This double gear passes the drive from a motor's pinion to the next wheel in the wheel and side brush drives of a cleaning robot, 150,000 a year. Measured from the motor's face, the acetal pinion, 12 teeth of module 0.5 shifted by +0.3, lies at 2.5 to 6.0 mm, and the driven acetal wheel, 48 teeth shifted by -0.3, at 6.3 to 10.3 mm; both are 15 mm from this gear's axis. It turns on a fixed 2 mm steel pin between two 4.5 mm bosses whose faces are at 2.4 and 10.5 mm, in grease, at up to 1,750 rpm and a peak of 0.053 N m.

The 15 mm centres fix a 48-tooth wheel on one side and a 12-tooth pinion on the other. Their profile shifts are the opposites of their mates'.

**Material.** Both mates are acetal, so this gear is PA6: unlike plastics wear each other less. At the peak, the small pinion carries 0.053 / 0.003 = 18 N over 4 mm, about 18 / (4 x 0.5 x 0.3) = 30 MPa at the tooth root, which PA6 stands for short jams.

**Shape.** Wheel and pinion are moulded in one piece, so no joint can slip. A ring 1.5 mm deep is taken out of the wheel's face between 6 and 19 mm diameter. It leaves a 2 mm web, a rim of about 1.7 mm and a hub of about 2 mm; such even walls shrink evenly and keep the wheel round.

**Fit.** The bore is 2.1 mm on the 2 mm pin. The gear is 7.8 mm long between bosses 8.1 mm apart, so it has 0.3 mm of end play.

The model, in CadQuery:

```python
"""First gear. z = 0 is the wheel's face toward the motor, 2.5 mm from the motor's face; z points away from the motor."""

import math
import cadquery as cq

DRAFT = 0.6
PINION = (0.5, 12)
FIRST = (0.5, 48)
SHIFT = 0.3  # on the 12-tooth pinions; their mates have as much less
GEAR_PIN_D = 2
STAGE_A = (2.5, 6)
STAGE_B = (6.3, 10.3)


def polar(angle, r):
    return r * math.cos(math.radians(angle)), r * math.sin(math.radians(angle))


def teeth(module, count, shift=0.0, z=0):
    """An involute outline, 20 degrees, with a tooth on +x and the backlash of a moulded gear."""
    pitch, angle = module * count / 2, math.radians(20)
    base, tip, root = pitch * math.cos(angle), pitch + module * (1 + shift), pitch - module * (1.25 - shift)
    thick = module * (math.pi / 2 + 2 * shift * math.tan(angle) - 0.1)
    involute = lambda r: math.sqrt(max(r * r / base / base - 1, 0)) - math.acos(min(base / r, 1))
    half = lambda r: math.degrees(thick / pitch / 2 + involute(pitch) - involute(r))
    start = base if base > root + 0.2 * module else root
    middle, step = (start + tip) / 2, 360 / count
    outline = cq.Workplane("XY", origin=(0, 0, z)).moveTo(*polar(-half(root), root))
    for k in range(count):
        a = k * step
        if start > root:
            outline = outline.lineTo(*polar(a - half(start), start))
        outline = (
            outline.threePointArc(polar(a - half(middle), middle), polar(a - half(tip), tip))
            .lineTo(*polar(a + half(tip), tip))
            .threePointArc(polar(a + half(middle), middle), polar(a + half(start), start))
        )
        if start > root:
            outline = outline.lineTo(*polar(a + half(root), root))
        if k < count - 1:
            outline = outline.lineTo(*polar(a + step - half(root), root))
    return outline.close()


def cluster(wheel, wheel_shift, wheel_w, pinion, pinion_shift, length, bore=GEAR_PIN_D + 0.1):
    return (
        teeth(*wheel, wheel_shift)
        .extrude(wheel_w)
        .union(teeth(*pinion, pinion_shift, z=wheel_w).extrude(length - wheel_w))
        .cut(cq.Workplane("XY").circle(bore / 2).extrude(length))
    )


def recess(inner_d, outer_d, depth):
    """A ring-shaped pocket from z = 0; its walls draw together toward its floor."""
    draw = depth * math.tan(math.radians(DRAFT))
    return (
        cq.Workplane("XZ")
        .polyline([
            (inner_d / 2, 0),
            (outer_d / 2, 0),
            (outer_d / 2 - draw, depth),
            (inner_d / 2 + draw, depth),
        ])
        .close()
        .revolve(360, (0, 0), (0, 1))
    )


gear = cluster(FIRST, -SHIFT, STAGE_A[1] - STAGE_A[0], PINION, SHIFT, STAGE_B[1] - STAGE_A[0])
gear = gear.cut(recess(6, 19, 1.5))

result = gear
```
